A flat strain-wave gearbox in a robot's wrist is open at the back. It needs a closure that keeps its grease in and carries the input shaft's outer bearing.

Measured from the gearbox's open face, outward positive:
- Gearbox: bore 44 mm and 2.5 mm deep, face 70 mm across, twelve M3 screws of class 12.9 on a 63 mm circle. They also hold the gearbox and pull up to 4 kN each. Parts turn from −3 mm inward.
- Sealed bearing 10 × 19 × 5, from −2 to +3 mm; its inner ring is 13 mm across, its outer ring 16 mm inside.
- A 42 mm pulley turns from +5.5 mm.
- Belt pull on the bearing: about 210 N.

Bearing and gearbox must share one axis. 300 a year.

The screws settle the material. Under an M3 head, 4,000 N on 14.7 mm² is 272 MPa, about the yield point of 6061-T6, so the cap is C45.

Pilot and bearing seat are turned in one chucking, which puts them on one axis. The pilot is 43.96 mm across and 2 mm deep, clear of the turning parts. The 19 mm seat is 5.1 mm deep for the 5 mm bearing. Over it a 1.4 mm lip with a 16 mm bore covers the outer ring and clears the inner one.

The flange is only 3 mm thick; a 28 mm boss rises to 4.5 mm for the lip and stays 1 mm below the pulley. A groove for a 48 × 1.5 mm O-ring lies inside the screw circle, so grease can't reach the holes.

CAD program (FreeCAD, mm):

```python
"""Bearing cap."""

import math
import FreeCAD as App
import Part
from FreeCAD import Vector

ORIGIN = (0, 0)


def chamfered(profile):
    """Corners (radius, height); a third number chamfers that corner."""
    points = []
    for k, (r, z, *cut) in enumerate(profile):
        for r2, z2, *_ in [profile[k - 1], profile[(k + 1) % len(profile)]] if cut else []:
            share = cut[0] / math.dist((r, z), (r2, z2))
            points.append((r + (r2 - r) * share, z + (z2 - z) * share))
        points += [] if cut else [(r, z)]
    return points


def turned(profile):
    """Revolves a profile about z."""
    points = [Vector(r, 0, z) for r, z in chamfered(profile)]
    section = Part.Face(Part.makePolygon(points + points[:1]))
    return section.revolve(Vector(0, 0, 0), Vector(0, 0, 1), 360)


CLEARANCE = {3: 3.4, 4: 4.5, 5: 5.5, 6: 6.6, 8: 9, 10: 11}  # ISO 273, medium
PLAY = 0.04
FACE_GROOVES = {3: (4, 2.3), 1.5: (2, 1.15)}  # an O-ring's cord: width and depth


def polar(radius, turn, about=ORIGIN):
    return about[0] + radius * math.cos(math.radians(turn)), about[1] + radius * math.sin(math.radians(turn))


def ring(d, count, start=0, about=ORIGIN):
    return [polar(d / 2, start + 360 * k / count, about) for k in range(count)]


def face_groove(bore, cord):
    """The face groove of an O-ring of that bore."""
    width, depth = FACE_GROOVES[cord]
    inner, outer = (bore + cord - width) / 2, (bore + cord + width) / 2
    return turned([(inner, -0.01), (outer, -0.01), (outer, depth), (inner, depth)])


J5_REDUCER = {"od": 70, "case_circle": 63, "case_count": 12, "case_screw": 3}  # strain wave, flat, size 20, open at the back
INPUT_BEARING = (10, 19, 5)
CAP_PILOT = (44, 2)
CAP_FLANGE = 3


def spigot(d):
    return (d - PLAY) / 2


CAP_SEAT, CAP_TOP, CAP_BOSS, CAP_BORE = INPUT_BEARING[2] - CAP_PILOT[1] + 0.1, 4.5, 28, 16
CAP_PROFILE = [(INPUT_BEARING[1] / 2, -CAP_PILOT[1], 0.3), (spigot(CAP_PILOT[0]), -CAP_PILOT[1], 0.3), (spigot(CAP_PILOT[0]), 0), (J5_REDUCER["od"] / 2, 0, 0.3), (J5_REDUCER["od"] / 2, CAP_FLANGE, 0.3),
               (CAP_BOSS / 2, CAP_FLANGE), (CAP_BOSS / 2, CAP_TOP, 0.5), (CAP_BORE / 2, CAP_TOP, 0.3), (CAP_BORE / 2, CAP_SEAT), (INPUT_BEARING[1] / 2, CAP_SEAT)]
CAP_HOLES = [Part.makeCylinder(CLEARANCE[J5_REDUCER["case_screw"]] / 2, CAP_FLANGE + 1, Vector(x, y, -0.5))
             for x, y in ring(J5_REDUCER["case_circle"], J5_REDUCER["case_count"], 180 / J5_REDUCER["case_count"])]
CAP_GROOVE = face_groove(48, 1.5)


def make_bearing_cap():  # shuts the J5 reducer's grease room
    return turned(CAP_PROFILE).cut([*CAP_HOLES, CAP_GROOVE])


result = make_bearing_cap()
Part.show(result)
```
